An actuator raises a trowel head by turning a cross tube. Two of these parts, side by side on the tube, link the two.

Datum: tube axis, x forward.
- Tube: 40 across, aluminium.
- Actuator eye: between the two parts, which stand 22 apart; its 12 mm pin lies 100 straight below the axis when it lifts.
- The actuator pushes rearward with up to 4 kN, shared by both parts.
- The head hangs 260 behind the axis. With the actuator standing still, it must be free to ride up 60 mm on the slab.
- Fixed lugs pass over the tube in line with the two parts. Their undersides are 42 above the axis and slope down to 33 at 60 ahead of it.

Outdoors, splashed with slurry. Needed: 200 a year.

The free ride is solved here with a slot. Sixty millimetres at 260 is 23 at the pin's radius of 100, so the slot runs 24 forward from the lifting position and gives a little over 60. To lift, the pin bears on the slot's rear end; on the slab the lever moves away from it.

Each plate takes 2 kN. On 6 mm of 6061-T6 the pin presses with 2,000 / (12 x 6) = 28 MPa. Just below the tube the plate is 62 wide, and the bending stress is 2,000 x 80 / 3,840 = 42 MPa, which leaves margin next to the weld.

The plate stays broad down to the slot, with over 12 of metal behind the pin. Its top ends 31 above the axis, clear of the lugs.

A 40.3 hole slips over the tube for welding. The plate is laser cut and coated with the fork.

The part in build123d (millimetres):

```python
"""Lift lever."""

from functools import cache
from math import acos, sin, tan
from build123d import *

FORK_TUBE = 40
LEVER = 100
LUG_T = 6
PIN_D = 12
FLOAT = 24  # slot in the levers: the head floats through 60 mm on the slab while the actuator stands


def side_plane(y):
    """Sketch x and z at that y; it extrudes toward -y."""
    return Plane.XZ.offset(-y)


def rounded(*points):
    """A face through (x, y) corners; a third number rounds that corner."""
    spots, stops = [Vector(*p[:2]) for p in points], []
    for i, p in enumerate(points):
        here = spots[i]
        if len(p) < 3:
            stops.append([here])
            continue
        a, b = (spots[i - 1] - here).normalized(), (spots[(i + 1) % len(spots)] - here).normalized()
        half = acos(a.dot(b)) / 2
        stops.append([here + a * (p[2] / tan(half)), here + (a + b).normalized() * (p[2] / sin(half) - p[2]), here + b * (p[2] / tan(half))])
    edges = []
    for stop, following in zip(stops, stops[1:] + stops[:1]):
        if len(stop) == 3:
            edges.append(Edge.make_three_point_arc(*stop))
        if (following[0] - stop[-1]).length > 1e-6:
            edges.append(Edge.make_line(stop[-1], following[0]))
    face = Face(Wire(edges))
    return face if face.normal_at().Z > 0 else -face


def circles(spots, d):
    """Holes in the open sketch."""
    with Locations(*spots):
        Circle(d / 2, mode=Mode.SUBTRACT)


@cache
def make_lift_lever():
    with BuildPart() as lever:
        with BuildSketch(side_plane(0)):
            add(rounded((31, 31, 30), (-33, 31, 30), (-17, -LEVER - 18, 17), (FLOAT + 18, -LEVER - 18, 16)))
            circles([(0, 0)], FORK_TUBE + 0.3)
            with Locations((FLOAT / 2, -LEVER)):
                SlotCenterToCenter(FLOAT, PIN_D + 0.3, mode=Mode.SUBTRACT)
        extrude(amount=LUG_T / 2, both=True)
    return lever.part


result = make_lift_lever()
```
